- Closes the front of a slide's body, guides the 20 mm push rod and keeps dirt out.
- All depths from the body's front face, on the rod axis; nothing may stand proud except the seal's lip.
- Body: counterbore 37 mm, 3.5 deep; M35 x 1.5 to 16.5; then a 33.6 mm bore.
- A 2 mm grease way enters the bore at 20.25, and grease must get past.
- Bought bush to be held: 23 mm H7 seat, 15 long.
- Bought wiper to be held at the front: 28 mm seat, 5 deep.
- Rubber buffer, 27 outside, 21.5 inside, 3 thick: its rear face at 28.5. The moving nut may hit it with 0.5 kN.
- Dry indoor use; 1,000 a year.

Everything here is round and on one axis, so the cover is turned from 6061-T6 bar in two chuckings. The body offers one large thread and no screw holes, so the cover itself screws in: a 36.95 mm flange sits in the counterbore with 0.05 mm of play, and the M35 thread runs from 6.5 to 14 mm.

Behind the thread the tail drops to 30 mm. That leaves 1.8 mm all round in the bore, so the grease way opens into free space.

Inside, the wiper's seat is at the front. A 21 mm land separates it from the bush, which lies at 10.5 to 25.5 mm. The last 1.5 mm form a recess that centres the buffer, which is glued in and stands out by half its thickness. Two 2.5 mm holes in the flange take a pin spanner, so the face stays flush. Anodised.

The part in build123d (millimetres):

```python
"""Front cover."""

import math
from build123d import *

EDGE = 0.5
BREAK = 0.3
M35 = (35, 1.5)
DRILL_POINT = 140
PIN_D, PIN_DEPTH = 2.5, 2  # holes for a pin spanner
BUFFER_D = 27
BUFFER_SINK = 1.5
COVER_D, COVER_PLAY, COVER_PINS = 37, 0.05, 32.5
COVER_FLANGE, COVER_THREAD_END, COVER_TAIL_D, COVER_L = 3.5, 14, 30, 27
COVER_RELIEF_W, COVER_RELIEF_DEPTH = 3, 1.1
SEAL_D = 28  # seat of a steel-cased wiper 20 x 28 x 5/7
SEAL_W = 5
BUSH_D, BUSH_L, COVER_LAND_D = 23, 15, 21


def chamfered(corners):
    """(diameter, z) points of a line of (diameter, z) or (diameter, z, chamfer) corners."""
    points = []
    for k, (d, z, *size) in enumerate(corners):
        if not size:
            points.append((d, z))
            continue
        for next_d, next_z, *_ in (corners[k - 1], corners[(k + 1) % len(corners)]):
            share = size[0] / math.hypot((next_d - d) / 2, next_z - z)
            points.append((d + (next_d - d) * share, z + (next_z - z) * share))
    return points


def half_section(*corners):
    """The sketch that a round piece is revolved from, about z."""
    with BuildSketch(Plane.XZ) as sketch:
        with BuildLine():
            Polyline([(d / 2, z) for d, z in chamfered(corners)], close=True)
        make_face()
    return sketch.sketch


def blind_hole(d, depth, mouth_d=0, mouth_depth=0, point=DRILL_POINT, lead_in=0):
    """A drilled hole from z = 0 down, with its point; its mouth may be tapped or reamed to mouth_d."""
    mouth = [(mouth_d, -lead_in), (mouth_d, -mouth_depth), (d, -mouth_depth)] if mouth_d else [(d, 0)]
    if lead_in:
        mouth.insert(0, (mouth_d + 2 * lead_in, 0))
    with BuildPart() as hole:
        revolve(half_section((0, 0), *mouth, (d, -depth), (0, -depth - d / 2 / math.tan(math.radians(point / 2)))), Axis.Z)
    return hole.part


def pin_hole(d):
    """For a pin spanner."""
    return blind_hole(d, PIN_DEPTH, point=118)


undercut, bush_at = M35[0] - 2 * COVER_RELIEF_DEPTH, COVER_L - BUFFER_SINK - BUSH_L
with BuildPart() as cover:
    revolve(half_section(
        (COVER_D - COVER_PLAY, 0, BREAK), (COVER_D - COVER_PLAY, COVER_FLANGE, BREAK), (undercut, COVER_FLANGE), (undercut, COVER_FLANGE + COVER_RELIEF_W),
        (M35[0], COVER_FLANGE + COVER_RELIEF_W), (M35[0], COVER_THREAD_END, COVER_RELIEF_DEPTH), (COVER_TAIL_D, COVER_THREAD_END), (COVER_TAIL_D, COVER_L, BREAK),
        (BUFFER_D, COVER_L, BREAK), (BUFFER_D, COVER_L - BUFFER_SINK), (BUSH_D, COVER_L - BUFFER_SINK, EDGE), (BUSH_D, bush_at),
        (COVER_LAND_D, bush_at), (COVER_LAND_D, SEAL_W), (SEAL_D, SEAL_W), (SEAL_D, 0, BREAK)), Axis.Z)
    with Locations(Plane.XY.rotated((180, 0, 0))):
        with PolarLocations(COVER_PINS / 2, 2):
            add(pin_hole(PIN_D), mode=Mode.SUBTRACT)

result = cover.part
```
